Design the turning ring of a ball slewing bearing that carries a drive wheel's fork. Heights start at the fork's top plate, angles at the filling plug.

- Plate: 15 mm thick, 180 mm bore, eight M10 threads on 200 mm, first at 22.5°.
- Balls: 40 of 16 mm on 250 mm, height 28.5.
- Outer ring: bore 253 mm from 12 to 45 high, 257 mm beyond.
- Two seal strips, 5 mm high, 243 mm inside, seated at 12 and 45 and facing away from the balls; each has a foot 2 mm high reaching in to 240 mm.
- Filling plug: 18 mm, radial, height 28.5, closing the way by which the balls enter; a 6 × 40 mm pin crosses it from above at 100 mm radius.
- M6 grease nipple in the bore, −45°, height 15.
- Leads need 170 mm inside; the vehicle's frame is 55 up.

It carries 24.5 kN and 3.3 kNm of tilting. Yearly need: 300.

The ring must centre on the plate, carry the balls and leave the middle open. I turn it from 42CrMo4, then induction harden and grind the raceway.

A 3 mm spigot of 179.94 mm centres it in the plate's bore, so the screws only clamp. The bore is 172 mm. At 51 mm high, the ring stays 4 mm under the frame. The screw heads sink into 12 mm counterbores, and M10 × 50 screws then reach 11 mm into the plate.

The raceway's two arcs touch each ball at 45°, which lets one row take weight and tilting. Its land is 247 mm across, 3 mm clear of the outer ring. Between raceway and screw holes stay 11 mm of steel.

The filling hole lies midway between two screws. A 3 mm grease way runs from the nipple's thread out to the gap between the rings.

The model, in build123d:

```python
"""Inner ring."""

import math
from build123d import *

LEAD_IN = 0.5
EDGE = 1
BREAK = 0.3                    # on cut edges that a hand or a lead meets
PILOT_PLAY = 0.06              # off a ground spigot of 140 and more
PITCH = {4: 0.7, 5: 0.8, 6: 1, 8: 1.25, 10: 1.5, 12: 1}
TAP_DRILL = {4: 3.3, 5: 4.2, 6: 5, 8: 6.8, 10: 8.5, 12: 11}
CLEAR = {5: 5.5, 6: 6.6, 8: 9, 10: 11}
COUNTERBORE = {5: 9.5, 6: 11, 8: 14, 10: 17}


def polar(r, angle):
    return r * math.cos(math.radians(angle)), r * math.sin(math.radians(angle))


def circle_of(pcd, count, start=0.0):
    return [polar(pcd / 2, start + k * 360 / count) for k in range(count)]


PLATE_BORE = 180
INNER_H, INNER_BORE, INNER_PCD, INNER_SEAT, INNER_SPIGOT = 51, 172, 200, 12, 3
INNER_HOLES = circle_of(INNER_PCD, 8, 22.5)                      # in the ring itself, counted from the plug
INNER_PILOT = PLATE_BORE - PILOT_PLAY
SEAL_IN_D = 243
SEAL_GROOVE_D = 240
SEAL_FOOT = 2
RACE_D, RACE_GAP, RACE_W, RACE_R, RACE_PLAY = 250, 3, 33, 8.3, 0.02      # four-point raceway
BALL_D = 16
RACE_LOW = 12                  # from the top plate to the lower seal's seat
RACE_Z, RACE_HIGH = RACE_LOW + RACE_W / 2, RACE_LOW + RACE_W
PLUG_PIN_D = 6
PLUG_D = 18
NIPPLE_ANGLE, NIPPLE_Z, NIPPLE_THREAD, GREASE_WAY = -45, 15, 9, 3
INNER_RING = [(INNER_BORE, -INNER_SPIGOT, EDGE), (INNER_PILOT, -INNER_SPIGOT, LEAD_IN), (INNER_PILOT, 0), (SEAL_IN_D, 0, LEAD_IN),
              (SEAL_IN_D, RACE_LOW - SEAL_FOOT), (SEAL_GROOVE_D, RACE_LOW - SEAL_FOOT), (SEAL_GROOVE_D, RACE_LOW), (RACE_D - RACE_GAP, RACE_LOW),
              (RACE_D - RACE_GAP, RACE_HIGH), (SEAL_GROOVE_D, RACE_HIGH), (SEAL_GROOVE_D, RACE_HIGH + SEAL_FOOT), (SEAL_IN_D, RACE_HIGH + SEAL_FOOT),
              (SEAL_IN_D, INNER_H, LEAD_IN), (INNER_BORE, INNER_H, EDGE)]
DOWN = (Align.CENTER, Align.CENTER, Align.MAX)


def chamfered(points):
    """The corners (diameter, z) of a half section, each chamfer opened into its two ends."""
    corners = []
    for before, (d, z, *size), after in zip([points[-1], *points], points, [*points[1:], points[0]]):
        for d2, z2, *_ in (before, after) if size else ():
            share = size[0] / math.hypot((d2 - d) / 2, z2 - z)
            corners.append((d + (d2 - d) * share, z + (z2 - z) * share))
        corners += [] if size else [(d, z)]
    return corners


def half_section(points):
    with BuildSketch(Plane.XZ) as sketch:
        with BuildLine():
            Polyline([(d / 2, z) for d, z in chamfered(points)], close=True)
        make_face()
    return sketch.sketch


RACE_OFFSET = (RACE_R - BALL_D / 2 - RACE_PLAY) / math.sqrt(2)   # of each arc's centre from the ball's


def raceway(z):
    """Gothic arch: four arcs that touch the ball at 45 deg."""
    tip = math.sqrt(RACE_R ** 2 - RACE_OFFSET ** 2) - RACE_OFFSET
    corners = [(RACE_D / 2 + x, z + y) for x, y in circle_of(2 * tip, 4)]
    with BuildSketch(Plane.XZ) as sketch:
        with BuildLine():
            for a, b in zip(corners, corners[1:] + corners[:1]):
                RadiusArc(a, b, -RACE_R)
        make_face()
    return sketch.sketch


def drill_depth(size, thread):
    return thread + 3 * PITCH[size]


def tapped_hole(size, thread):
    """A blind tapped hole going down from the origin, as a tool to subtract."""
    deep = drill_depth(size, thread)
    with BuildPart(mode=Mode.PRIVATE) as hole:
        revolve(half_section([(0, 0), (size, 0), (size, -thread), (TAP_DRILL[size], -thread), (TAP_DRILL[size], -deep), (0, -deep)]), Axis.Z)
    return hole.part


def on(z, points, down=False):
    """Places at height z; down: for features that enter from below."""
    return [Pos(x, y, z) * Rot(180 * down, 0, 0) for x, y in points]


def mouths(part, *levels):
    """The rims of the holes and pockets in the flat faces at these heights."""
    faces = [face for face in part.faces().filter_by(Plane.XY) if any(abs(face.center().Z - z) < 0.01 for z in levels)]
    return ShapeList(edge for face in faces for wire in face.inner_wires() for edge in wire.edges())


with BuildPart() as part:
    revolve(half_section(INNER_RING), Axis.Z)
    revolve(raceway(RACE_Z), Axis.Z, mode=Mode.SUBTRACT)
    with Locations(on(INNER_H, INNER_HOLES)):
        CounterBoreHole(CLEAR[10] / 2, COUNTERBORE[10] / 2, INNER_SEAT)
    with BuildSketch(Plane.YZ), Locations((0, RACE_Z)):      # filling hole
        Circle(PLUG_D / 2)
    extrude(amount=RACE_D / 2, mode=Mode.SUBTRACT)
    with Locations(on(INNER_H, [(INNER_PCD / 2, 0)])):
        Hole(PLUG_PIN_D / 2)
    chamfer(mouths(part, INNER_H).filter_by(lambda e: e.radius < COUNTERBORE[10]), BREAK)
    with Locations(Rot(0, 0, NIPPLE_ANGLE) * Pos(INNER_BORE / 2 - 1, 0, NIPPLE_Z) * Rot(0, -90, 0)):     # grease way
        add(tapped_hole(6, NIPPLE_THREAD + 1), mode=Mode.SUBTRACT)
        Cylinder(GREASE_WAY / 2, (RACE_D - INNER_BORE) / 2 + 1, align=DOWN, mode=Mode.SUBTRACT)

result = part.part
```
